Body of a belt-driven linear axis, on a flat bed in dry halls. Datum: mid-length, centre plane, underside; mm.

- Two rails, 633 long, at ±40.5, undersides 14.5 up. Their dovetail feet narrow from 20 to 16 at 60°.
- A carriage 240 long travels 370, between buffers 12.5 long. It sweeps 131 wide up to 50 high, 74 above; screw heads 52 to 61 out reach 55.
- A belt 70 wide returns between 5.3 and 8.1 up.
- Each end takes M6 screws at ±44, 9.5 and 55.5 up, and 3 mm pins at ±53.5, 9 up.
- Cover strips 2 thick, keyed at ±55, finish flush at 64.
- Four screws at x ±32 and ±68, y +56.5, are tightened from above.
- Grease nipples at mid-length, 41.5 up, behind 12 mm plugged holes.
- Clamp claws 4.5 thick reach 4 into sides 145 apart, pulling down to 5 up.
- The user's magnetic switches sit in side slots open from 59 to 62.2 up.
- Load: 11,300 N down.
- 2,000 a year.

The length is 370 + 240 + 2 × 12.5 = 635 mm. One constant section holds the belt chamber, rail seats, clamp slots and strip keyways, so the frame is extruded in 6063; 2,000 a year pays for the die.

An extruded surface is not true enough for two parallel rails. The base is milled first, then both seats in one set-up. To let the cutter in, the upper screw bosses are milled back to an opening 96 wide, and stay whole for 20 mm at each end, where the M6 threads are 18 deep.

Each seat's outer lip is the datum. The inner lip is rolled over the rail's foot with a groove 2 deep, which saves a row of rail screws. The rail cannot then be replaced.

The belt chamber is 74 × 7, which leaves 2 mm beside the belt. Four 10 mm holes in the far shelf let a driver reach the carriage's outer screws.

The model, in build123d:

```python
"""Frame."""

import math
from build123d import *

SIDES = (-1, 1)
CORNERS = [(a, b) for a in SIDES for b in SIDES]
WIDTH = 145
FRAME_H = 64
STROKE, CARRIAGE_L, BUFFER_L = 370, 240, 12.5
FRAME_L = STROKE + CARRIAGE_L + 2 * BUFFER_L
FLANK, END = WIDTH / 2, FRAME_L / 2
AXIS_Z = 32.5
SMALL_LEAD = 0.3
TAP_DRILL = {4: 3.3, 5: 4.2, 6: 5, 8: 6.8}
REAM_ROOM = 0.5
REAM_STOCK = 0.2
RAIL_Y = 40.5
RAIL_Z = 14.5
RAIL_W = 20
FOOT_ANGLE = 60
WAIST_W = 16
FOOT_H = (RAIL_W - WAIST_W) / 2 * math.tan(math.radians(FOOT_ANGLE))
BLOCK_X = 50
BLOCK_HOLES = (36, 32)
WALL, WEB, FLOOR_Z, DIE_R = 3.5, 2.5, 15.5, 0.5
CHAMBER_W, CHAMBER_H = 74, 7  # the belt's return run
LIP_W, ROLLED_LIP_W, LIP_SLOPE, SEAT_PLAY = 5, 9, 3, 0.2  # a rail seat's outer lip is its datum; the inner one is rolled shut over the play
FURROW_Y, FURROW_DEPTH, FURROW_ANGLE = 28, 2, 60  # the upright roller's V, clear of the rail's head, displaces three times the play
PORT_Y, PORT_RISE = 44, 23  # screw ports above and below the pulley axis
PORT_THREAD = 18
BOSS_Y, BOSS_Z, SHELF_Z = (38.5, 51), 51, 56.5  # upper port's boss, and the underside of the shelf beside it
BOSS_L, OPENING, OPENING_R = 20, 96, 10.5  # between their tapped ends the bosses are milled back, so that a cutter reaches the rail seats
CLEARING_L, CLEARING_W, CLEARING_R, CLEARING_Z, CLEARING_H = 43, 106, 25.5, 14.2, 5  # where that cutter enters and leaves, beyond the runner blocks' reach
ACCESS_D = 10  # holes under the far strip for the floating runner blocks' outer screws
PIN_Y = 53.5
PIN_Z = 9
PIN_D = 3
PIN_DEPTH = 6.5
SLOT_DEPTH, SLOT_LIP, SLOT_UNDERCUT = 4.8, 1.8, 1.6
CLAMP_SLOT, SENSOR_SLOT = (5.5, 5.2), (59, 3.2)  # lower edge, opening
STRIP_Y, STRIP_T, STRIP_PLAY = (32, 63), 2, 0.25
KEY_Y, KEY_W, KEY_H, KEY_ANGLE = 55, 5, 1.5, 60  # dovetail key
WING_ROW_Y = RAIL_Y + BLOCK_HOLES[1] / 2
GREASE_Z = 41.5
PLUG_HOLE = 12
PORTS = [(b * PORT_Y, a * PORT_RISE) for a, b in CORNERS]
BLOCK_SCREW_X = [a * BLOCK_X + b * BLOCK_HOLES[0] / 2 for a, b in CORNERS]
WING_SCREWS = [(x, s * WING_ROW_Y) for s in SIDES for x in BLOCK_SCREW_X]
ACCESS_HOLES = [(x, y) for x, y in WING_SCREWS if y > 0]


def face_at(point, outward):
    """A place on a face, for a hole or a screw: z points out of the metal."""
    return Plane(origin=point, z_dir=outward).location


def both_sides(half):
    """A closed outline from its right half."""
    return [*half, *[(-u, v) for u, v in reversed(half)]]


def outline(points, mode=Mode.ADD):
    """A polygon in the open sketch, whichever way round its corners run."""
    turn = sum(a[0] * b[1] - b[0] * a[1] for a, b in zip(points, [*points[1:], points[0]]))
    return Polygon(*(points if turn > 0 else points[::-1]), align=None, mode=mode)


def seat(d, depth):
    """Blind holes with a lead-in at the open locations."""
    Hole(d / 2, depth)
    Cone(d / 2 - SMALL_LEAD, d / 2 + SMALL_LEAD, 2 * SMALL_LEAD, align=(Align.CENTER, Align.CENTER, Align.MAX), mode=Mode.SUBTRACT)


def reamed(d, depth):
    """Blind H7 holes with a lead-in at the open locations."""
    seat(d, depth)
    Hole((d - REAM_STOCK) / 2, depth + REAM_ROOM)


def frame_section(closed=True, stock=0):
    """The rail seats stand open until their inner lips are rolled shut; stock is what the extrusion has on the base and in the seats."""
    inner, shelf, deck = FLANK - WALL, FRAME_H - STRIP_T, 2 * WEB + CHAMBER_H
    play, furrow = (0, FURROW_DEPTH * math.tan(math.radians(FURROW_ANGLE / 2))) if closed else (SEAT_PLAY, 0)
    lip_z, lip_out = RAIL_Z + FOOT_H, RAIL_Y + WAIST_W / 2 + LIP_W
    lip_in = RAIL_Y - WAIST_W / 2 - ROLLED_LIP_W - closed * (furrow * FURROW_DEPTH - SEAT_PLAY * FOOT_H) / (lip_z - deck)  # spread by what the play doesn't take
    slot_back, slot_lip = FLANK - SLOT_DEPTH, FLANK - SLOT_LIP
    slots = [p for z, opening in (CLAMP_SLOT, SENSOR_SLOT) for p in
             [(FLANK, z), (slot_lip, z), (slot_lip, z - SLOT_UNDERCUT), (slot_back, z - SLOT_UNDERCUT), (slot_back, z + opening), (FLANK, z + opening)]]
    with BuildSketch() as section:
        outline(both_sides([
            (FLANK, -stock), *slots, (FLANK, FRAME_H), (STRIP_Y[1], FRAME_H), (STRIP_Y[1], shelf),
            (BOSS_Y[0], shelf), (BOSS_Y[0], BOSS_Z + LIP_SLOPE), (BOSS_Y[0] + LIP_SLOPE, BOSS_Z), (BOSS_Y[1], BOSS_Z), (BOSS_Y[1], SHELF_Z),
            (inner - 2 * WEB, SHELF_Z), (inner, SHELF_Z - 2 * WEB),
            (inner, FLOOR_Z), (lip_out + LIP_SLOPE, FLOOR_Z), (lip_out, lip_z), (lip_in, lip_z), (lip_in - LIP_SLOPE, deck)]))
        fillet(section.vertices().filter_by(lambda corner: corner.Y > 0), DIE_R)
        with Locations((0, WEB + CHAMBER_H / 2)):
            RectangleRounded(CHAMBER_W, CHAMBER_H, 3 * DIE_R, mode=Mode.SUBTRACT)
        with Locations(*[(s * (RAIL_Y - play / 2), RAIL_Z + stock) for s in SIDES]):
            Trapezoid(RAIL_W + play - 3 * stock, 2 * FOOT_H, FOOT_ANGLE, align=(Align.CENTER, Align.MIN), mode=Mode.SUBTRACT)
        if closed:
            with Locations(*[(s * FURROW_Y, lip_z) for s in SIDES]):
                outline([(0, -FURROW_DEPTH), (furrow, 0), (-furrow, 0)], Mode.SUBTRACT)
        with Locations(*[(s * KEY_Y, shelf) for s in SIDES]):
            Trapezoid(KEY_W + 3 * STRIP_PLAY, KEY_H + STRIP_PLAY, KEY_ANGLE, align=(Align.CENTER, Align.MAX), mode=Mode.SUBTRACT)
        with Locations(*[(y, AXIS_Z + z) for y, z in PORTS]):
            Circle(TAP_DRILL[6] / 2, mode=Mode.SUBTRACT)
    return section.sketch


closed = True

with BuildPart() as frame:
    with BuildSketch(Plane.YZ):
        add(frame_section(closed))
    extrude(amount=END, both=True)
    with BuildSketch(Plane.XY.offset(BOSS_Z)):  # the opening between the bosses, and the driver's holes
        RectangleRounded(FRAME_L - 2 * BOSS_L, OPENING, OPENING_R)
        with Locations(*ACCESS_HOLES):
            Circle(ACCESS_D / 2)
    extrude(amount=FRAME_H - BOSS_Z, mode=Mode.SUBTRACT)
    with BuildSketch(Plane.XY.offset(CLEARING_Z)), Locations(*[(e * END, 0) for e in SIDES]):  # run-outs of the rail seats
        RectangleRounded(2 * CLEARING_L, CLEARING_W, CLEARING_R)
    extrude(amount=CLEARING_H, mode=Mode.SUBTRACT)
    with Locations(*[face_at((e * END, y, AXIS_Z + z), (e, 0, 0)) for e in SIDES for y, z in PORTS]):
        Hole(6 / 2, PORT_THREAD)
    with Locations(*[face_at((e * END, s * PIN_Y, PIN_Z), (e, 0, 0)) for e, s in CORNERS]):
        reamed(PIN_D, PIN_DEPTH)
    with Locations(*[face_at((0, s * FLANK, GREASE_Z), (0, s, 0)) for s in SIDES]):
        Hole(PLUG_HOLE / 2, 2 * WALL)

result = frame.part
```
